A dicing spindle's blade is held between two flanges, and this nut supplies the clamp force. Take the front flange's seat as datum, with lengths in mm measured outwards on a new set.

The seat is flat from 25.6 across, at the bottom of a well 37 wide and 10.5 deep. Press as near the bore as possible, because the flange's web is the clamp's spring. Through the bore comes a 17-4PH boss at 35 HRC. Its lead-in cone is at most 24.4 across at the seat and falls to 22.4 by 2.8 out. Its M24x1 right-hand thread has full crests from 5.5 to 9.8 out, or 4.5 to 8.8 with the thickest blade.

The spanner fits four 2.5 holes on a 29 circle and gives 2.26 N·m, for up to 540 N of clamp. The nut spins at 40,000 rpm in deionised water, so it must be balanced and free of any coating that could flake. Quantity: 600 a year.

The nut is turned from 303 stainless bar, a softer and different grade from the boss, so that the threads don't gall. It needs no coating. Thread and pressing face are cut in one chucking to keep them square, and the face is then ground with the nut held by its thread on an arbor, so that it stays square.

A 29 nose reaches down to the seat. After chamfers it presses on a ring from 26.1 to 28.4, close to the bore; 540 N over 98 mm² is 5.5 MPa. A 25.5 counterbore, 2.5 deep, clears the boss's lead-in. The thread then runs from 3.25 out to the end at 10.5, so it covers all the boss's full crests with any blade.

The head is 34 across, which leaves 1.5 to the well's wall. The four spanner holes sit midway in it, with 1.25 of metal, below the chamfers, towards the thread and towards the outside. Each pin pushes with 2.26/(4 × 0.0145) = 39 N. Even spacing keeps the nut in balance.

The model, in CadQuery:

```python
"""Blade nut. z = 0 is its outer end; z rises inwards to the pressing face, which meets the flange's seat at z = 10.5."""

import cadquery as cq

EDGE = 0.3
ROOT_R = 0.5
PITCH = 1
NUT_THREAD = 24  # M24x1
THREAD_L = 5.5
RUNOUT_W = 2 * PITCH
BOSS_L = 7.5
RECESS_DEPTH = 1.8  # recess in the front flange's blade side; the web lies between it and the well
WEB = 2.7
NUT_D = 34
NUT_HEAD = 6
NUT_NOSE_D = 29  # presses close to the bore, so that the web is the clamp's spring
NUT_BORE_D = 25.5  # clears the boss's lead-in
NUT_BORE_DEPTH = 2.5
NUT_CHAMFER = 0.5
PIN_HOLES = 4  # for the pin spanner; the saw's spindle lock holds against it
PIN_CIRCLE = 29
PIN_D = 2.5
PIN_DEPTH = 4
NOSE_L = BOSS_L + RUNOUT_W + THREAD_L
WELL_Z = -RECESS_DEPTH - WEB
NUT_H = NOSE_L + WELL_Z
NUT_THREAD_L = NUT_H - NUT_BORE_DEPTH - (NUT_BORE_D - NUT_THREAD) / 2


def circles(body, *places):
    """The round edges at the given (diameter, z)."""
    return body.edges("%CIRCLE").filter(
        lambda e: any(abs(2 * e.radius() - d) < 1e-3 and abs(e.Center().z - z) < 1e-3 for d, z in places)
    )


# Head, nose, counterbore and thread
nut = (
    cq.Workplane("XZ")
    .polyline([
        (NUT_THREAD / 2, 0), (NUT_D / 2, 0), (NUT_D / 2, NUT_HEAD), (NUT_NOSE_D / 2, NUT_HEAD),
        (NUT_NOSE_D / 2, NUT_H), (NUT_BORE_D / 2, NUT_H), (NUT_BORE_D / 2, NUT_H - NUT_BORE_DEPTH),
        (NUT_THREAD / 2, NUT_THREAD_L),
    ])
    .close()
    .revolve(360, (0, 0, 0), (0, 1, 0))
)
nut = circles(nut, (NUT_D, 0), (NUT_D, NUT_HEAD)).chamfer(NUT_CHAMFER)
nut = circles(nut, (NUT_THREAD, 0), (NUT_BORE_D, NUT_H), (NUT_NOSE_D, NUT_H)).chamfer(EDGE)
nut = circles(nut, (NUT_NOSE_D, NUT_HEAD)).fillet(ROOT_R)

# Spanner holes
pins = (
    cq.Workplane("XY")
    .polarArray(PIN_CIRCLE / 2, 0, 360, PIN_HOLES)
    .circle(PIN_D / 2)
    .extrude(PIN_DEPTH)
)
nut = nut.cut(pins)
nut = circles(nut, (PIN_D, 0)).chamfer(EDGE)

result = nut
```
